Inside a large animatronic animal, the body's truss hangs on a cross beam at the hip. On each side this part links the beam to the truss's lower rail, 150 mm from the middle. The beam is an 80 mm square tube whose underside lies 100 mm above the top of the rail; the rail is a 40 mm square tube running fore and aft, square to the beam. Because the body is nose-heavy, the rail pushes fore and aft with about 3 kN, acting 120 mm below the beam's underside. The space is dry but unheated. The yearly need is 80.

A piece of rectangular tube, 80 × 40 × 3 mm, fits both neighbours. Its 80 mm side runs fore and aft and matches the beam; its 40 mm side matches the rail. The side walls therefore stand in line with the walls of the tubes they meet, rather than pressing on the middle of a thin face.

The push of 3 kN at 120 mm gives 0.36 kN·m at the beam. With a section modulus of 13.4 cm³ the long way, that is 27 MPa, so plain S235 is ample.

Both ends are sawn square at 100 mm, the whole gap between beam and rail. There are no holes or mitres; the post is welded in and painted with the frame.

The part in CadQuery (millimetres):

```python
"""Lower hip post."""

import cadquery as cq

HIP_Z = 1720
HIP_TUBE, FLAT_TUBE = (80, 4), (80, 3, 40)  # size, wall, and the width of one that is not square
TRUSS_TUBE = (40, 3)
RAIL_LOW = 1560

size, wall, width = FLAT_TUBE
length = HIP_Z - RAIL_LOW - (TRUSS_TUBE[0] + HIP_TUBE[0]) / 2

bore = (
    cq.Workplane("XY")
    .rect(size - 2 * wall, width - 2 * wall)
    .extrude(length)
    .edges("|Z")
    .fillet(0.5 * wall)
)
tube = (
    cq.Workplane("XY")
    .rect(size, width)
    .extrude(length)
    .edges("|Z")
    .fillet(1.5 * wall)
    .cut(bore)
)

result = tube
```
